A bench moisture analyser dries samples under a hinged lid with a 400 W lamp. Design the lid's outer cover; 3,000 a year.

Datum: middle of the hinge axis, lid shut; x sideways, y forward, z up, in mm.

- **Lid plate:** rim inside the cover, front corners R25.4, 206.8 wide, y −11.4 to 208.4, z 11 to 18.5; rear edge bowed out 3.
- **Plate columns,** 3.4 holes reached from below: (±90, 193) to z 21; (±90, 19) to z 55.
- **Reflector fixings:** up to z 57.
- **Vapour grille,** from below: face z 64.5, ears (±54, 125) and (±42, 46) with 6.2 wells, floor z 58. Visible shield: 130 wide at y 55, 104 at 106, 64 at 150, ending at 161.5; hidden rim 4 more.
- **Frame below:** top z 9, no contact.
- **Opening:** one hand, 10 N, 60,000 times.
- **Rest:** at 99°, on the frame's rear face (y −8, z −18.5), near x 0, with about 21 N.
- **Surroundings:** mains leads inside, warm vapour, ethanol wiping.

The cover closes over mains leads and a lamp, so it needs a flame-retardant plastic that stays stiff when warm and bears ethanol. PBT-GF30 V0, injection moulded, gives hood, lifting wings and screw bosses in one piece.

Walls are about 2.5 mm, thinning to 2.1 mm at the lower edge. The outside narrows both ways from a parting line at z 30.8, so the mould needs no slides.

The wings stand out at the front corners, about 207 mm ahead of the hinge, where lifting takes least force. A 1.9 mm hollow underneath gives fingers a hold and keeps the wing's top at 2.5 mm.

Because the plate's columns rise to meet them, all four main bosses are only 9.5 mm long. Their 2.35 mm holes take 2.9 mm tapping screws. Four shorter bosses hold the grille, whose rim hides under the opening's sloped edge.

The lower edge stops 2 mm above the frame. At the rear it bows out 3 mm, so the open lid lands on its middle.

The model, in CadQuery:

```python
"""Lid shell. The origin lies 217 in front of the hinge axis and 129 below it; y runs to the rear."""

import math
import cadquery as cq

WALL, DRAFT = 2.5, 1
PILOT = 2.35


def both(*spots):
    return [(side * x, y) for x, y in spots for side in (-1, 1)]


def tan(degrees):
    return math.tan(math.radians(degrees))


LID_HALF, LID_FRONT, LID_REAR, LID_BOW, LID_Z, WING_Z, LID_TOP = 106, 6, 231, 3, 140, 162, 196
WING_T, BROW_Y, BROW_R, BROW_LEAN = 4.4, 152, 142, 13
LID_PARTING = WING_Z - WING_T / 2
SHELL_SCREWS = {150: both((90, 24)), 184: both((90, 198))}  # by the height at which plate and shell meet
GRILLE_Z = LID_TOP - WALL
GRILLE_FRONT = 55.5
GRILLE_REAR = 162
GRILLE_SCREWS, EAR_Z = [*both((54, 92)), *both((42, 171))], 187


def pegs(spots, d, z0, z1, draft=DRAFT):
    """Round bosses, d across at z0 and narrowing toward z1."""
    length = abs(z1 - z0)
    cone = cq.Solid.makeCone(
        d / 2, d / 2 - length * tan(draft), length, cq.Vector(0, 0, 0), cq.Vector(0, 0, z1 - z0)
    )
    return cq.Workplane(origin=(0, 0, z0)).pushPoints(spots).eachpoint(lambda loc: cone.moved(loc), True)


def bores(spots, d, z0, z1):
    return cq.Workplane(origin=(0, 0, z0)).pushPoints(spots).circle(d / 2).extrude(z1 - z0)


def round_corners(wire, y, r):
    """Fillet the corners of a flat outline that lie at y."""
    return wire.fillet2D(r, [v for v in wire.Vertices() if abs(v.Y - y) < 1e-6])


def prism(outline, z0, z1, draft=DRAFT):
    """The outline at z0, narrowing by the draft toward z1."""
    return (
        cq.Workplane(origin=(0, 0, z0))
        .newObject([outline.moved(cq.Location((0, 0, z0)))])
        .toPending()
        .extrude(z1 - z0, taper=draft)
    )


def lid_outline(inset):
    half, front, rear = LID_HALF - inset, LID_FRONT + inset, LID_REAR - inset
    outline = (
        cq.Workplane()
        .moveTo(-half, rear)
        .lineTo(-half, front)
        .lineTo(half, front)
        .lineTo(half, rear)
        .threePointArc((0, rear + LID_BOW), (-half, rear))
        .close()
        .val()
    )
    outline = round_corners(outline, rear, 6.5 - inset)
    return round_corners(outline, front, 28 - inset)


def lid_body(inset):
    """A low brim, and on it a hood whose front is a cone with a flat V in its middle."""
    outline, low = lid_outline(inset * 0.9), LID_Z - 1 if inset else LID_PARTING
    brow = pegs(
        [(0, BROW_Y)], 2 * (BROW_R - inset * 1.03 + 10 * tan(BROW_LEAN)), WING_Z - 10, LID_TOP + 5, BROW_LEAN
    )
    back = cq.Workplane(origin=(0, BROW_Y - 20, LID_Z)).box(
        240, 250 - (BROW_Y - 20), LID_TOP + 5 - LID_Z, centered=(True, False, False)
    )
    front = BROW_Y - BROW_R + 0.25 + inset * 1.05
    behind_flat = (
        cq.Workplane("YZ")
        .polyline([
            (front - 30 * tan(17.3), WING_Z - 30),
            (300, WING_Z - 30),
            (300, WING_Z + 50),
            (front + 50 * tan(17.3), WING_Z + 50),
        ])
        .close()
        .extrude(150, both=True)
    )
    hood = brow.union(back).intersect(behind_flat).intersect(prism(outline, low, LID_TOP - inset, 0.7))
    if not inset:
        hood = (
            hood.edges()
            .filter(lambda e: abs(e.Center().x) > 100 and 50 < e.Center().y < 80 and e.Length() < 45)
            .fillet(5)
        )
        hood = hood.edges(">Z").fillet(2.5)
    body = hood.union(prism(outline, low, WING_Z - inset, 0.7))
    if not inset:
        body = body.union(prism(outline, LID_PARTING, LID_Z, 0.5))
    return body


def grille_outline(grow):
    outline = (
        cq.Workplane()
        .moveTo(-65, GRILLE_REAR)
        .threePointArc((-52, 111), (-32, 67))
        .threePointArc((0, GRILLE_FRONT), (32, 67))
        .threePointArc((52, 111), (65, GRILLE_REAR))
        .close()
        .val()
    )
    outline = round_corners(outline, 67, 25)
    outline = round_corners(outline, GRILLE_REAR, 6)
    return outline.offset2D(grow)[0]


def grille_opening():
    return prism(grille_outline(0.8), LID_TOP + 0.5, GRILLE_Z - 0.5, 20)


wing_outline = (
    cq.Workplane()
    .moveTo(104, 56)
    .lineTo(66, 56)
    .lineTo(66, 11)
    .lineTo(76, 1.5)
    .lineTo(115, 1.5)
    .threePointArc((107.5, 28), (104, 56))
    .close()
    .val()
)
wing_outline = round_corners(wing_outline, 1.5, 8)
wings = prism(wing_outline, WING_Z - WING_T, WING_Z, 0).faces("|Z").edges().fillet(1.4)
# finger hollow underneath
wings = wings.cut(prism(wing_outline.offset2D(-WALL)[0], WING_Z - WING_T, WING_Z - WALL, 0))
wings = wings.mirror("YZ", union=True)

shell = lid_body(0).union(wings).cut(lid_body(WALL)).cut(grille_opening())
for (z, spots), top in zip(SHELL_SCREWS.items(), (WING_Z, LID_TOP)):
    shell = shell.union(pegs(spots, 6.8, top - 1, z, 0.7))
    # fillet where the bosses stand on the ceiling
    shell = (
        shell.edges()
        .filter(lambda e: e.IsClosed() and abs(e.Center().z - (top - WALL)) < 1e-3)
        .fillet(0.8)
    )
    shell = shell.cut(bores(spots, PILOT, z, top - 2))
shell = shell.union(pegs(GRILLE_SCREWS, 6, LID_TOP - 1, EAR_Z))
shell = shell.cut(bores(GRILLE_SCREWS, PILOT, EAR_Z, LID_TOP - 2))

result = shell
```
